- Keeps two flat plates of a small racing drone 14 mm apart; six are used in each craft, 18,000 a year.
- Each end takes an M2 screw through its plate. Depending on the place, the screws enter 3, 3.5 or 4.5 mm.
- The same part has to serve at all six places, either way up.
- At the middle pair, a circuit board's edge stands 2.5 mm from the post's axis.
- Load: the battery pulls 1.7 N at most on the upper plate; assume that one post takes it all.
- Outdoor use, dry. Every gram counts.

The load is tiny: 1.7 N over the 5.9 mm² left round the thread is 0.3 MPa. The threads and the board's edge set the sizes.

I turn the post from 4 mm bar in 6061, which leaves at least 0.5 mm to the board. Aluminium is light and takes an M2 thread. Both ends are alike, so nobody can fit it the wrong way up.

A 1.6 mm hole runs right through, and each end is threaded 5.5 mm deep, 1 mm more than the longest screw needs. Between its collars the post is turned down to 3.4 mm to save weight, which still leaves 0.7 mm of wall outside the thread. The end collars, 0.8 mm high, keep the full 4 mm as seats for the plates. A third collar, 1.2 mm high, sits in the middle.

The model, in build123d:

```python
"""Post."""

from build123d import *

POST_H, POST_D, COLLAR_D, END_COLLAR, MID_COLLAR = 14, 3.4, 4, 0.8, 1.2
POST_THREAD = 5.5
M2 = 2
M2_CORE = 1.6
UP = (Align.CENTER, Align.CENTER, Align.MIN)

with BuildPart() as post:
    Cylinder(POST_D / 2, POST_H, align=UP)
    with Locations((0, 0, END_COLLAR / 2), (0, 0, POST_H - END_COLLAR / 2)):
        Cylinder(COLLAR_D / 2, END_COLLAR)
    with Locations((0, 0, POST_H / 2)):
        Cylinder(COLLAR_D / 2, MID_COLLAR)
    Hole(M2_CORE / 2)
    with Locations(Plane.XY.offset(POST_H), Plane.YX):
        Hole(M2 / 2, POST_THREAD)

result = post.part
```
